A robot's thumb bends at one joint, and a small linear servo works it. You design the moving end; we need 40 a year.

With the joint as origin and z pointing back toward the servo: the thumb's base has two lugs, 15.4 mm apart inside, with a fixed 3 mm pin through them. The lugs end in a radius of 5.5 mm about this pin, and the base's body starts at z = 12. The servo's rod runs along z at x = 7. It ends in a slotted eye, 4 mm thick, 7.2 wide and 5.2 high, which works a 2.5 mm pin, 14 long, at x = 6.9, z = 4. That pin belongs to your part.

The servo pushes or pulls with 170 N. The joint turns from -10 to 60 degrees. The end should reach 35 to 40 mm past the joint, with no edges, as it presses on parcels and on visitors' hands.

The servo's lever is 6.9 mm with the thumb straight, and grows to 8 mm at 30 degrees. There 170 N gives 1.36 N m, or about 37 N at the thumb's end. Printed PA12 bears this, and its rounded form needs no tooling.

The hinge end is 15 mm wide, so it runs between the lugs with 0.2 mm on each side. It turns on the fixed pin in a 3.2 mm hole. A slot 4.8 mm wide splits it into two cheeks for the rod's eye, which keeps 0.4 mm of play on each side and acts in the middle, so the thumb isn't twisted.

The drive pin is bonded into a 2.6 mm hole through both cheeks. Of its 14 mm, 9.2 mm lie in the plastic, so the pressure there is 170 / (2.5 x 9.2) = 7 MPa.

The body reaches 37 mm past the joint. It is up to 18 mm wide, narrows to 14, and closes in a dome 7 mm deep. It stays bare black nylon.

Left square, the body's rim 7 mm past the joint and the hinge end's edges would press on hands. So the body ends toward the joint in a round shoulder of 4 mm radius, and each cheek is rounded to 1 mm all round, along the slot too. The slot stops at the body and cuts no edge into the shoulder; the rod's eye stays about 6 mm clear of its floor.

The part in CadQuery (millimetres):

```python
"""Thumb tip."""

import math
import cadquery as cq

BOND = 0.1  # play of a small pin that is bonded in
THUMB_TIP = ((-37, -6, 7, -7, 7, 2.6), (-20, -6, 10, -9, 9, 3), (-7, -6, 11, -9, 9, 3))  # rows are z, x0, x1, y0, y1, n


def polar(radius, angle):
    return radius * math.cos(math.radians(angle)), radius * math.sin(math.radians(angle))


def hull(plane, *circles):
    """The outline that runs anticlockwise round circles (u, v, radius), drawn on a workplane."""
    normals = []
    for a, b in zip(circles, circles[1:] + circles[:1]):
        du, dv = b[0] - a[0], b[1] - a[1]
        normals.append(math.degrees(math.atan2(dv, du) - math.acos((a[2] - b[2]) / math.hypot(du, dv))))
    turns = []
    for k, (u, v, radius) in enumerate(circles):
        sweep = (normals[k] - normals[k - 1]) % 360
        spokes = [polar(radius, normals[k - 1] + sweep * s) for s in (0, 0.5, 1)]
        turns.append([(u + du, v + dv) for du, dv in spokes])
    sketch = plane.moveTo(*turns[-1][2])
    for start, crest, end in turns:
        sketch = sketch.lineTo(*start).threePointArc(crest, end)
    return sketch.close()


def station(z, x0, x1, y0, y1, n):
    """The outline across Z at z. n: 2 an ellipse, 3 full, 6 nearly square."""
    x, half, mid, edges = (x0 + x1) / 2, (x1 - x0) / 2, (y0 + y1) / 2, []
    for high in (y1 - mid, y0 - mid):
        turns = [k * math.pi / 400 for k in range(401)]
        rise = [abs(math.sin(t)) ** (2 / n) if 0 < k < 400 else 0 for k, t in enumerate(turns)]
        wide = [math.copysign(abs(math.cos(t)) ** (2 / n), math.cos(t)) for t in turns]
        fine = [(x + half * w, mid + high * r, z) for w, r in zip(wide, rise)]
        run = [0]
        for a, b in zip(fine, fine[1:]):
            run.append(run[-1] + math.dist(a, b))
        points, i = [cq.Vector(*fine[0])], 0
        for s in (run[-1] * k / 14 for k in range(1, 14)):
            while run[i + 1] <= s:
                i += 1
            a, b = cq.Vector(*fine[i]), cq.Vector(*fine[i + 1])
            points.append(a + (b - a) * ((s - run[i]) / (run[i + 1] - run[i])))
        points.append(cq.Vector(*fine[-1]))
        ways = [cq.Vector(0, math.copysign(run[-1] / 14, way * high), 0) for way in (1, -1)]
        edges.append(cq.Edge.makeSpline(points, tangents=ways, parameters=list(range(15)), scale=False))
    return cq.Wire.assembleEdges(edges)


def rounded(row, depth, how):
    """Rows that close an end over depth: a "dome", or "flat" with a round edge."""
    z, x0, x1, y0, y1, n = row
    x, y, out = (x0 + x1) / 2, (y0 + y1) / 2, []
    for f in (0.12, 0.2, 0.3, 0.4, 0.5, 0.6, 0.7, 0.8, 0.87, 0.93, 0.97, 0.99, 1):
        if how == "dome":
            sizes = x + (x0 - x) * f, x + (x1 - x) * f, y + (y0 - y) * f, y + (y1 - y) * f
        else:
            edge = abs(depth) * (1 - f)
            sizes = x0 + edge, x1 - edge, y0 + edge, y1 - edge
        out.append((z + depth * (1 - math.sqrt(1 - f * f)), *sizes, n))
    return out


def even(rows):
    """Rows at even steps, on curves that pass through the given ones and never overshoot them."""
    steps = [math.hypot(b[0] - a[0], max(abs(v - u) for u, v in zip(a[1:5], b[1:5]))) for a, b in zip(rows, rows[1:])]
    rates = [[(v - u) / h for u, v in zip(a, b)] for a, b, h in zip(rows, rows[1:], steps)]
    between = ([2 * p * q / (p + q) if p * q > 0 else 0 for p, q in zip(a, b)] for a, b in zip(rates, rates[1:]))
    slopes, out, count = [rates[0], *between, rates[-1]], [], min(max(round(sum(steps) / 14), 12), 36)
    for i in range(count):
        s, k = i * sum(steps) / (count - 1), 0
        while k < len(steps) - 1 and s > steps[k]:
            s, k = s - steps[k], k + 1
        t, h = s / steps[k], steps[k]
        blend = (1 + 2 * t) * (1 - t) ** 2, t * t * (3 - 2 * t), t * (1 - t) ** 2 * h, t * t * (t - 1) * h
        fours = zip(rows[k], rows[k + 1], slopes[k], slopes[k + 1])
        out.append([sum(w * v for w, v in zip(blend, four)) for four in fours])
    return out


def body(rows, start, end):
    """A smooth solid through rows. start, end: (depth, how) rounds that end."""
    first, *middle, last = rows
    rows = [*rounded(first, start[0], start[1]), *middle, *rounded(last, -end[0], end[1])[::-1]]
    return cq.Solid.makeLoft([station(*r) for r in even(rows)])


FINGER_LEVER = 8
FINGER = 15
DRIVE_PIN = polar(FINGER_LEVER, 30)  # linkage

# the cheek on one side of the slot
cheek = hull(cq.Workplane("XZ", origin=(0, 2.4, 0)), (0, 0, 5.5), (2, -12, 5), (*DRIVE_PIN, 3)).extrude(2.4 - FINGER / 2)
cheek = cheek.faces("|Y").edges().fillet(1)  # hands touch it

pins = (
    cq.Workplane("XZ")
    .circle(3.2 / 2)
    .moveTo(*DRIVE_PIN)
    .circle((2.5 + BOND) / 2)
    .extrude(FINGER, both=True)
)

tip = (
    cheek.mirror("XZ", union=True)
    .union(cq.Workplane(obj=body(THUMB_TIP, (7, "dome"), (4, "flat"))))  # with a round shoulder toward the joint
    .cut(pins)
)

result = tip
```
